At the bottom of its stroke a robot's vertical shaft must land on something that stands still. Just under the landing place a ball screw nut is turning, so the piece has to bridge it. Heights count from the bracket face it stands on.

- The nut's bearing ring, 56 mm across, rises to +5. The nut, 43.5 across, rises to +20 and turns at up to 3,400 rpm.
- Six M4 screws on a 64 circle, evenly spaced with the first 30° from the x axis, run down through this piece and the bracket into the bearing ring.
- The 20 mm shaft passes through. A collar on it carries a rubber buffer of 39 mm, whose face comes down to +25 in normal work; it should touch about 1 mm later.
- Two M3 posts that hold a plastic cover stand at x −32.5, y ±8.

The drive can push with 500 N, and the 6 kg shaft and load may knock on it while jogged. 600 a year, indoors.

Between the nut's top at +20 and the landing height of +24 there are only 4 mm. I give 1 mm to the gap over the turning nut and 3 mm to the roof. The roof can't grow without taking stroke, so strength comes from the material: 7075-T6, which takes the buffer's knocks with more reserve than ordinary bar.

The shape is a hat, all turned. Its foot is 75 mm across and 10 mm thick, for the six through screws and the two M3 threads of the cover's posts. A 56.2 mm bore fits over the bearing ring and centres the cap. Above it the dome is 51.5 mm outside and 45.5 inside, which leaves 1 mm round the nut as well. The shaft has a 22 mm hole. After turning, the holes are drilled and tapped in a jig, and the cap is anodised.

The part in build123d (millimetres):

```python
"""Stop cap."""

import math
from collections import namedtuple
from build123d import *

OUTER_LENGTH = 225
LEAD_IN = 0.5
DECK = 400
COVER_POSTS = [(OUTER_LENGTH - 32.5, y) for y in (-8, 8)]
SHAFT_D = 20
NUT_D = 43.5
NUT_RING = 56
NUT_PCD = 64
NUT_FLANGE_T = 6
NUT_RING_H = 15
NUT_NOSE = 12
SCREW_NUT = (48, 31)
BRACKET_T = 10
STOP_CAP_D, STOP_CAP_FOOT, STOP_CAP_WALL, STOP_CAP_GAP = 75, 10, 3, 1
PITCH = {3: 0.5, 4: 0.7, 5: 0.8, 6: 1, 8: 1.25}
TAP_DRILL = {3: 2.5, 4: 3.3, 5: 4.2, 6: 5, 8: 6.8}
CLEAR = {3: 3.4, 4: 4.5, 5: 5.5, 6: 6.6}
UP = (0, 0, 1)
DOWN = (0, 0, -1)
ROUND = "round"  # marks a square corner of a turned outline that a quarter circle cuts off, from the point before to the point after
SCREW_FACE = DECK - NUT_FLANGE_T - NUT_NOSE
STOP_CAP_Z, STOP_Z = DECK + BRACKET_T, SCREW_FACE + SCREW_NUT[0] + STOP_CAP_GAP + STOP_CAP_WALL


def polar(r, angle):
    return r * math.cos(math.radians(angle)), r * math.sin(math.radians(angle))


def circle_of(pcd, count, z, start=0, x=0):
    return [(x + u, v, z) for u, v in (polar(pcd / 2, start + 360 * k / count) for k in range(count))]


Holes = namedtuple("Holes", "name kind d depth way spots blind", defaults=[False])


def drilled_depth(h):
    """How deep the drill's full diameter goes under a blind thread or reamed seat."""
    return h.depth + {"tap": 2 * PITCH.get(h.d, 0), "ream": 1}.get(h.kind, 0)


def drill_size(h):
    return {"tap": TAP_DRILL.get(h.d), "ream": h.d - 0.2}.get(h.kind, h.d)


def turned(points, x=0, y=0, mode=Mode.ADD):
    """Revolves an outline of (radius, height) about the upright axis at x, y."""
    with BuildSketch(Plane(origin=(x, y, 0), x_dir=(1, 0, 0), z_dir=(0, -1, 0))) as half:
        with BuildLine():
            for a, b, c in zip(points, points[1:] + points[:1], points[2:] + points[:2]):
                if ROUND in b:
                    TangentArc(a, c, tangent=Vector(b[:2]) - Vector(a))
                elif ROUND not in a and a != b:
                    Line(a, b)
        make_face()
    revolve(half.sketch, Axis((x, y, 0), UP), mode=mode)


def drill(groups):
    for h in groups:
        deep, core, r = drilled_depth(h), drill_size(h) / 2, h.d / 2
        mouth = [(h.d, 0), (r, r)] if h.kind == "sink" else [(r, 0)]
        step = [(core, h.depth), (core, deep)] if deep > h.depth else []
        end = step + [(0, deep + core * math.tan(math.radians(20)))] if h.blind else [(0, h.depth)]
        with BuildPart(mode=Mode.PRIVATE) as tool:
            turned([(0, 0), *mouth, (r, h.depth), *end])
        with Locations(*[Plane(spot, z_dir=h.way) for spot in h.spots]):
            add(tool.part, mode=Mode.SUBTRACT)


C = LEAD_IN


def turn_and_drill(outside, inside, holes=()):
    """A lathe piece from its outer and inner outline, both listed from below."""
    with BuildPart() as part:
        turned(outside + (inside[::-1] or [(0, outside[-1][1]), (0, outside[0][1])]))
        drill(holes)
    return part.part


def at_shaft(spots, z):
    return [(p[0] - OUTER_LENGTH, p[1], z) for p in spots]


STOP_CAP_HOLES = [Holes("nut screws", "drill", CLEAR[4], STOP_CAP_FOOT, DOWN, circle_of(NUT_PCD, 6, STOP_CAP_FOOT, 30)), Holes("cover posts", "tap", 3, STOP_CAP_FOOT, DOWN, at_shaft(COVER_POSTS, STOP_CAP_FOOT))]


def stop_cap_outline():
    """It stands still over the turning screw nut, and takes the upper buffer at the end of the stroke."""
    r, ring, room, way, top = STOP_CAP_D / 2, NUT_RING / 2 + 0.1, NUT_D / 2 + STOP_CAP_GAP, SHAFT_D / 2 + 1, STOP_Z - STOP_CAP_Z
    dome, step = room + STOP_CAP_WALL, NUT_RING_H - BRACKET_T + STOP_CAP_GAP
    return ([(r, 0), (r, STOP_CAP_FOOT), (dome, STOP_CAP_FOOT), (dome, top - 1), (dome - 1, top)],
            [(ring + C, 0), (ring, C), (ring, step), (room, step), (room, top - STOP_CAP_WALL), (way, top - STOP_CAP_WALL), (way, top - C), (way + C, top)])


result = turn_and_drill(*stop_cap_outline(), STOP_CAP_HOLES)
```
